The cabinet of a 160 kg production machine has a corner post at each corner. Rails run from front to back between the posts at three heights, on both sides. Design that rail.

- The posts' facing sides are 507 mm apart. Each post is 20 mm wide, seen along the rail.
- A flat side panel lies against the outer faces of posts and rail. Brackets sit against the inner faces, which must also be level with the posts.
- On the lowest pair, the foot plates lie against the underside, and the floor sheet rests 40 mm above them.
- Load: 800 N downward at mid-length, half the machine's weight.
- The joints to the posts are permanent, and the finished frame is painted and baked.
- Used indoors. 360 a year.

The neighbours set the outside: 20 mm wide, 40 mm high and 507 mm long. What remains is how to fill it. Solid bar would weigh 3.2 kg, so I use stock S235 tube with a 2 mm wall, which welds easily to the posts.

Taken as simply supported, 800 N at mid-length gives 800 x 507 / 4 = 101 N m. At the vent hole in the bottom wall the section modulus is about 1,870 mm³, so the stress is 54 MPa. At the hole's edge it may reach three times that, still below the steel's 235 MPa. The welded ends lower it further.

The saw gives the part its form: two square cuts and no end machining. Welding all round shuts the tube, and the air inside swells during welding and baking. A single 4 mm hole at mid-length lets it out. It goes through the bottom wall only, so both side faces stay whole for panel and brackets.

The part in FreeCAD (millimetres):

```python
"""Short rail."""

import FreeCAD as App
import Part
from FreeCAD import Vector

CAB_D = 590
SKIN = 1.5
RAIL, POST, FRAME_WALL, FRAME_R = 40, 20, 2, 3  # tubes 40 x 40 and 40 x 20
SHORT_RAIL = CAB_D - 2 * (SKIN + RAIL)
DOWN = Vector(0, 0, -1)


def prism(across, high, length, radius):
    """A bar along Y, centred on the origin, with its long edges rounded."""
    bar = Part.makeBox(across, length, high, Vector(-across / 2, -length / 2, -high / 2))
    long_edges = [e for e in bar.Edges if abs(e.Length - length) < 1e-6]
    return bar.makeFillet(radius, long_edges)


outer = prism(POST, RAIL, SHORT_RAIL, FRAME_R)
inner = prism(POST - 2 * FRAME_WALL, RAIL - 2 * FRAME_WALL, SHORT_RAIL, FRAME_R - FRAME_WALL)

# A member that is welded shut at both ends has a vent in the wall
vent = Part.makeCylinder(4 / 2, RAIL, Vector(0, 0, 0), DOWN)

result = outer.cut(inner).cut(vent)
Part.show(result)
```
